Design the sealing half of a two-piece CF16 vacuum flange; a separate ring behind it takes the bolts. Depths run from the mating face.
- Seal: a copper gasket, 21.3 mm outside, 16.2 mm inside and 2 mm thick. The standard asks for a knife edge on 18.3 mm with its tip at 0.65 mm, a 20 degree flank and a floor at 1.2 mm.
- Bolt ring: bore 21.4 mm down to 4 mm, then 19.1 mm to its back at 7.3 mm. It must turn freely, and pulls this piece forward with six M4 screws.
- Port tube: 9.53 mm outside and 6.23 mm inside. It enters from behind, ends at 2.6 mm and is welded from the vacuum side.
- The edge must survive many gaskets and bakes at 200 °C.
- 900 a year, three to a valve.

The knife edge has to cut copper again and again and stay sharp after bakes, so I choose 316LN, which keeps its hardness better than plain 304L. The piece is turned from bar, with the edge cut last by a fine tool so that nothing touches it afterwards.

The outside is 21.3 mm in front and 19.0 mm behind, 0.05 mm a side smaller than the ring. The step between them, at 4 mm, is the shoulder on which the ring pulls, about 1.1 mm wide. The hub stops at 6.5 mm, inside the ring's back face.

From behind, a 9.6 mm socket 3.9 mm deep holds the tube straight. The 7.9 mm hole in front of it leaves a shoulder for the tube's end and lets the torch in. The web there is 1.4 mm thick.

CAD program (OpenSCAD, mm):

```openscad
// Flange insert.

$fn = 96;

CF_RECESS = 21.4;
CF_FLOOR = 1.2;
KNIFE_D = 18.3;
KNIFE_TIP = 0.65;
KNIFE_ANGLE = 20;
CF_BORE = 19.1;
CF_SHOULDER = 4;
PLAY = 0.1;
INSERT_D = CF_RECESS - PLAY;
INSERT_HUB = CF_BORE - PLAY;
INSERT_BACK = 6.5;
KNIFE_ROOT = KNIFE_D - 2 * (CF_FLOOR - KNIFE_TIP) * tan(KNIFE_ANGLE);
KNIFE_HEEL = KNIFE_TIP + (INSERT_D - KNIFE_D) / 2 * tan(KNIFE_ANGLE);
SOCKET_D = 9.6;
WELD_BORE = 7.9;
TUBE_END = 2.6;

module insert() {
    rotate_extrude()
        polygon([
            // Knife edge and flange
            [WELD_BORE / 2, CF_FLOOR],
            [KNIFE_ROOT / 2, CF_FLOOR],
            [KNIFE_D / 2, KNIFE_TIP],
            [INSERT_D / 2, KNIFE_HEEL],
            [INSERT_D / 2, CF_SHOULDER],
            // Hub
            [INSERT_HUB / 2, CF_SHOULDER],
            [INSERT_HUB / 2, INSERT_BACK],
            // Tube socket and weld bore
            [SOCKET_D / 2, INSERT_BACK],
            [SOCKET_D / 2, TUBE_END],
            [WELD_BORE / 2, TUBE_END]
        ]);
}

insert();
```
